Background: the posts of a floor-standing gantry must stay upright when its moving bridge hits the end stops. This part stiffens the corner between a post and its foot plate. One stands at the middle of each post face.

Requirements:
- Post face: upright, flat, 127 mm wide.
- Foot plate: level, 15.88 mm thick, reaching 69 mm out from the post's face.
- A weld bead already fills the corner where post and plate meet, and must not be touched.
- M16 anchors stand 36.5 mm out from the face and 100 mm to either side of its middle; a spanner needs to turn on them.
- The foot sees up to 3.7 kN m of bending, toward the front or the back of the frame, and less sideways.
- Painted frame, indoors, with people walking past.
- 480 pieces a year.

A flat rib in the corner does this with one cut outline. It is laser cut from 12.7 mm S235, tumbled to take off the sharp edges, welded in place and painted with the post.

The foot runs from 10 to 67 mm out from the post, 2 mm short of the plate's edge. Two opposite ribs then have their middles 204 mm apart. If they took the whole 3.7 kN m alone, each would carry 18 kN on 57 x 12.7 mm, which is 25 MPa.

The rib is 142 mm high, so the force enters the post's thin wall over a long seam. The outer edge rises straight for 56 mm and then leans in to 48 mm at the top, where less is left to carry.

The inner corner is cut off by 10 mm each way, which clears the bead. At 12.7 mm thick, the rib leaves the anchors free on both sides.

CAD program (build123d, mm):

```python
"""Foot gusset, drawn lying flat: x runs out from the post's face, y up from the foot plate, z through the thickness."""

from build123d import *

GUSSET_T, GUSSET_NOTCH = 12.7, 10  # the notch clears the post's weld
FOOT_GUSSET_W, FOOT_GUSSET_H, FOOT_GUSSET_TOP, FOOT_GUSSET_KNEE = 67, 142, 48, 56
FOOT_GUSSET_OUTLINE = [(GUSSET_NOTCH, 0), (FOOT_GUSSET_W, 0), (FOOT_GUSSET_W, FOOT_GUSSET_KNEE), (FOOT_GUSSET_TOP, FOOT_GUSSET_H), (0, FOOT_GUSSET_H), (0, GUSSET_NOTCH)]
outline = FOOT_GUSSET_OUTLINE

with BuildPart() as plate:
    with BuildSketch():
        Polygon(*outline, align=None)
    extrude(amount=GUSSET_T)

result = plate.part
```
